- Seat for a small geared stepper on the side of an optical housing. The motor's pinion moves a lens cell by a rack.
- Datum: the housing's rear edge and the beam's height.
- The stepper's axis is 85 from the rear edge, at beam height. Its face is 40 in diameter; a 12 mm threaded neck screws into the housing's wall.
- The pinion's tip is 24 beyond the stepper's face. The floor of the cell's notch lies 22.5 below the housing's outer side, and the rack stands 3.4 high from that floor.
- The housing has M3 threads 6 from its rear edge, 18 above and below the beam.
- Load: 52 g and 0.03 N m. Clean, dry, in view of the operator.
- 150 a year.

This plate is a spacer as much as a seat. With the stepper straight on the housing, its pinion would reach 24 mm in and strike the notch's floor at 22.5. A 2 mm plate leaves 0.5 mm there and keeps 2.9 of the rack's 3.4 mm in mesh. Much more thickness would only take teeth out of mesh.

Sheet of 2 mm is a stock gauge, flat enough as rolled, so the piece is just cut by laser from 5052 aluminium, tumbled and anodised black.

It is 107 × 46 mm. The front end gives the stepper's round face 2 mm of margin, and the long sides 3 mm. From there it runs back to the two M3 screws, which hold it in place while the stepper is off. The neck passes through a 12.2 mm hole and clamps the plate.

The part in build123d (millimetres):

```python
"""Adjuster plate. The spot stepper seats on it.

x runs forward and z up: the housing's rear edge is at x = -30, the beam at z = -305, and the housing's outer side at y = 0.
"""

import itertools
from build123d import *

X, Y, Z = Vector(1, 0, 0), Vector(0, 1, 0), Vector(0, 0, 1)
HIGH = (Align.CENTER, Align.CENTER, Align.MAX)
CUT = Mode.SUBTRACT


def pm(size, about=0):
    return (about - size, about + size)


def grid(*axes):
    """Every point that the given x, y (and z) values make."""
    return list(itertools.product(*(a if isinstance(a, (tuple, list, range)) else (a,) for a in axes)))


def seats(way, points):
    """A place at each point, with its z along way."""
    return [Location(Plane(p, x_dir=Z if abs(way.X) > 0.9 else X - way * way.X, z_dir=way)) for p in points]


CLEAR = {3: 3.4, 4: 4.5, 5: 5.5, 6: 6.6, 8: 9, 10: 11, 12: 13.5}
BEAM_Z = -305
BENCH_X = (-30, 206)
SPOT_X = 55
ADJUSTER_X, ADJUSTER_HALF, ADJUSTER_T, ADJUSTER_HOLES = (BENCH_X[0], SPOT_X + 22), 23, 2, grid(BENCH_X[0] + 6, pm(18, BEAM_Z))  # the plate under the spot stepper


def block(x, y, z, mode=Mode.ADD, r=0, about=Axis.Z):
    """A box between limits; r rounds the edges that run along about."""
    x, y, z = sorted(x), sorted(y), sorted(z)
    box = Solid.make_box(x[1] - x[0], y[1] - y[0], z[1] - z[0], Plane((x[0], y[0], z[0])))
    add(box.fillet(r, box.edges().filter_by(about)) if r else box, mode=mode)


def drill(d, depth, way, points, lead_in=0):
    """Holes whose mouths lie at the points and face way."""
    with Locations(*seats(way, points)):
        Cylinder(d / 2, depth, align=HIGH, mode=CUT)
        if lead_in:
            Cone(d / 2, d / 2 + lead_in, lead_in, align=HIGH, mode=CUT)


with BuildPart() as plate:
    block(ADJUSTER_X, (-ADJUSTER_T, 0), pm(ADJUSTER_HALF, BEAM_Z), r=3, about=Axis.Y)
    drill(12.2, ADJUSTER_T, Y, [(SPOT_X, 0, BEAM_Z)])
    drill(CLEAR[3], ADJUSTER_T, Y, [(x, 0, z) for x, z in ADJUSTER_HOLES])

result = plate.part
```
